On this pin a van's front wheel carrier swings to steer, about 35 degrees each way, under road dirt and for the van's life. Measured from the pin's middle, the axle's eye has a 22 mm reamed bore and reaches 47.9 mm each way, with an M10 set screw entering it at the middle; the carrier's two plain bushes, 22 mm in bore and 20 long, are centred 60.5 mm each way and are fitted after the pin, and the sealing caps leave room up to 72 mm. A pothole puts 11 kN across each bush, the pin must not turn or creep in the eye, and 6,000 are needed a year.

The pin has to be tight in the eye and free in the bushes, yet pass through the eye from one end. So it has two diameters. The middle 92 mm is ground to 22.04 for a press fit in the 22 mm bore, and the journals are ground to 21.95, which slide through the eye and run in the bushes with 0.05 mm of play.

Bending is worst where the pin leaves its seat: 11 kN x 14.5 mm on a 21.95 mm section gives about 154 MPa. Hardened 42CrMo4 at 52 HRC takes that easily and gives the bushes a hard track.

A waist of 19 mm at the middle receives the set screw, which so backs the press fit against creeping endways. Its walls slope and its corners are rounded, to keep the notch mild. The pin is 140 mm long, which leaves 2 mm to each cap. It is turned from bar in two chuckings.

The model, in CadQuery:

```python
"""King pin. Its journals pass the eye freely and its middle is tight; the bushes go in after it, and caps shut them in."""

from math import radians, tan
import cadquery as cq

PIN_D = 22
PIN_GROOVE = (9.5, 6)  # radius and half width, for the set screw
PIN_END = 70
PIN_SEAT = (PIN_D + 0.04, 46)  # diameter and half length of the pin's middle, which is pressed into the beam's eye

PIN_PLAY = 0.05
NECK_SLOPE = 30

PIN_R = (PIN_D - PIN_PLAY) / 2
PIN_HALF = [(PIN_R - 1, PIN_END), (PIN_R, PIN_END - 1), (PIN_R, PIN_SEAT[1] + 1), (PIN_SEAT[0] / 2, PIN_SEAT[1])]

r, half = PIN_GROOVE
rise = 4 * tan(radians(NECK_SLOPE))

# A turned relief with sloping walls
neck = (
    cq.Workplane("XZ")
    .polyline([(r + 4, -half - rise), (r, -half), (r, half), (r + 4, half + rise)])
    .close()
    .revolve(360, (0, 0), (0, 1))
)

pin = (
    cq.Workplane("XZ")
    .polyline([(0, PIN_END), *PIN_HALF, *((u, -z) for u, z in PIN_HALF[::-1]), (0, -PIN_END)])
    .close()
    .revolve(360, (0, 0), (0, 1))
    .cut(neck)
    .edges(cq.selectors.RadiusNthSelector(0))  # both corners of the groove's floor
    .fillet(2)
)

result = pin
```
